Second shaft of a servo's gear train: a wheel and a smaller gear that turn together, free on a fixed Ø1.5 mm pin. Datum: underside of the wheel, on the axis; mm, heights upward.

- Driven by an 8-tooth pinion: module 0.24, 20°, shift 0.6, tip Ø2.62, 6.12 away, from −0.2 to 0.95. Ratio 5.375:1; allow 0.04 backlash here.
- Drives a 39-tooth wheel: module 0.275, 20°, shift −0.55, tip Ø10.94, 6.6 away, from 1.05 to 3.4. Ratio 4.333:1; that wheel has its backlash already.
- The pin's seat, Ø3.1, rises to 0.25 and carries the gear. The floor round it is at −0.1, and a wall stands at radius 5.42.
- The next gear on the pin starts at 3.55.

At stall the 8-tooth pinion has 1.97 mN m on its own shaft, and this part passes on 9.5. It runs at 3,500 rpm, greased and sometimes damp. 200,000 a year.

The ratios give 43 teeth below and 9 above, moulded as one piece so that no joint has to carry the torque.

The small gear decides the material. Its roots lie at radius 1.06 mm and the bore, with 0.03 mm of play on the pin, at 0.765. That leaves a hub of 0.3 mm, which unfilled PA6 fills more easily than a glass-filled grade. PA6 is also weaker, so the teeth need width. The load is 9.5 mN m / 1.24 mm = 7.7 N, and the small gear runs 2.6 mm up from the wheel, past the whole 2.35 mm face of its mate.

The wheel is 0.9 mm thick, which leaves 0.15 mm under the next wheel. A cup of 3.4 x 0.3 mm lets it sit down over the pin's seat, so the bore can be 3.2 mm long and hold the gear upright.

The model, in build123d:

```python
"""First wheel. Wheel and pinion in one moulding, cupped over the long pin's seat."""

import math
from typing import NamedTuple
from build123d import *

class Teeth(NamedTuple):
    """Involute spur teeth, formed in the mould."""

    module: float
    pressure_angle: float
    count: int
    shift: float
    tip_r: float
    root_r: float
    backlash: float = 0.0


def involute(angle):
    return math.tan(angle) - angle


def mesh(module, pressure_angle, counts, centres, shift, tips, clearance):
    """A pinion with this shift, and the wheel that runs with it at these centres."""
    pressure = math.radians(pressure_angle)
    working = math.acos(module * sum(counts) / 2 * math.cos(pressure) / centres)
    both_shifts = sum(counts) * (involute(working) - involute(pressure)) / (2 * math.tan(pressure))
    return (
        Teeth(module, pressure_angle, counts[0], shift, tips[0], centres - tips[1] - clearance),
        Teeth(module, pressure_angle, counts[1], both_shifts - shift, tips[1], centres - tips[0] - clearance, BACKLASH),
    )


BACKLASH = 0.04
MOTOR_CENTRES = 6.12
SHORT_PIN_CENTRES = 6.6
MOTOR_PINION, WHEEL_1 = mesh(0.24, 20, (8, 43), MOTOR_CENTRES, shift=0.6, tips=(1.31, 5.27), clearance=0.06)
PINION_1, WHEEL_2 = mesh(0.275, 20, (9, 39), SHORT_PIN_CENTRES, shift=0.55, tips=(1.64, 5.47), clearance=0.07)
LEAD_IN = 0.3
SEAT_MOUTH_H = 0.2
END_PLAY = 0.05
GAP = 0.15
LONG_PIN_D = 1.5
PIN_PLAY = 0.03
WHEEL_1_LEVEL, WHEEL_1_T, CUP_1_D, CUP_1_DEPTH = -1.5, 0.9, 3.4, 0.3
WHEEL_2_LEVEL = WHEEL_1_LEVEL + WHEEL_1_T + GAP
WHEEL_2_T = 2.35
WHEEL_3_LEVEL = WHEEL_2_LEVEL + WHEEL_2_T + GAP
PINION_1_TOP = WHEEL_3_LEVEL - END_PLAY
ON_FLOOR = (Align.CENTER, Align.CENTER, Align.MIN)


def polar(radius, angle):
    return Vector(radius * math.cos(angle), radius * math.sin(angle))


def all_round(edges, count):
    """The face inside one tooth's edges, repeated round the axis."""
    with BuildSketch() as outline:
        make_face([edge.rotate(Axis.Z, 360 * k / count) for k in range(count) for edge in edges])
    return outline.sketch


def gear_outline(teeth):
    """The first tooth points to +x; each root is one arc, tangent to both flanks."""
    pressure = math.radians(teeth.pressure_angle)
    pitch_r, half_pitch = teeth.module * teeth.count / 2, math.pi / teeth.count
    base_r = pitch_r * math.cos(pressure)
    thickness = teeth.module * (math.pi / 2 + 2 * teeth.shift * math.tan(pressure)) - teeth.backlash

    def half_tooth(radius):
        return thickness / (2 * pitch_r) + involute(pressure) - involute(math.acos(min(base_r / radius, 1)))

    def root_arc(centre_r):
        """For an arc about this point of the gap: its radius, and where it meets the flank, which is radial inside the base circle."""
        gap = half_pitch - half_tooth(base_r)
        if centre_r * math.cos(gap) <= base_r:
            return centre_r * math.sin(gap), centre_r * math.cos(gap)
        radius = base_r * (half_pitch - half_tooth(centre_r))
        return radius, math.hypot(base_r, math.sqrt(centre_r**2 - base_r**2) - radius)

    centre_r = teeth.root_r
    for _ in range(40):
        centre_r = teeth.root_r + root_arc(centre_r)[0]
    foot_r = root_arc(centre_r)[1]
    start_r = max(base_r, foot_r)
    radii = [start_r + (teeth.tip_r - start_r) * part for part in (0, 0.1, 0.3, 0.6, 1)]
    foot = half_tooth(start_r)
    rising, falling = ([polar(r, side * half_tooth(r)) for r in radii] for side in (-1, 1))
    with BuildLine() as tooth:
        for side, flank in ((-1, rising), (1, falling)):
            Spline(*flank)
            if foot_r < base_r:
                Line(polar(foot_r, side * foot), flank[0])
        ThreePointArc(rising[-1], polar(teeth.tip_r, 0), falling[-1])
        ThreePointArc(polar(foot_r, foot), polar(teeth.root_r, half_pitch), polar(foot_r, 2 * half_pitch - foot))
    return all_round(tooth.edges(), teeth.count)


def gear_bore(diameter, mouth, top, lead_in=LEAD_IN):
    """A bore with a lead-in at its lower end."""
    with BuildPart() as bore:
        with Locations((0, 0, mouth)):
            Cylinder(diameter / 2, top - mouth, align=ON_FLOOR)
            Cone(diameter / 2 + lead_in, diameter / 2, min(lead_in, SEAT_MOUTH_H), align=ON_FLOOR)
    return bore.part


height = PINION_1_TOP - WHEEL_1_LEVEL
with BuildPart() as gear:
    extrude(gear_outline(WHEEL_1), WHEEL_1_T)
    extrude(gear_outline(PINION_1), height)
    Cylinder(CUP_1_D / 2, CUP_1_DEPTH, align=ON_FLOOR, mode=Mode.SUBTRACT)
    add(gear_bore(LONG_PIN_D + PIN_PLAY, CUP_1_DEPTH, height), mode=Mode.SUBTRACT)

result = gear.part
```
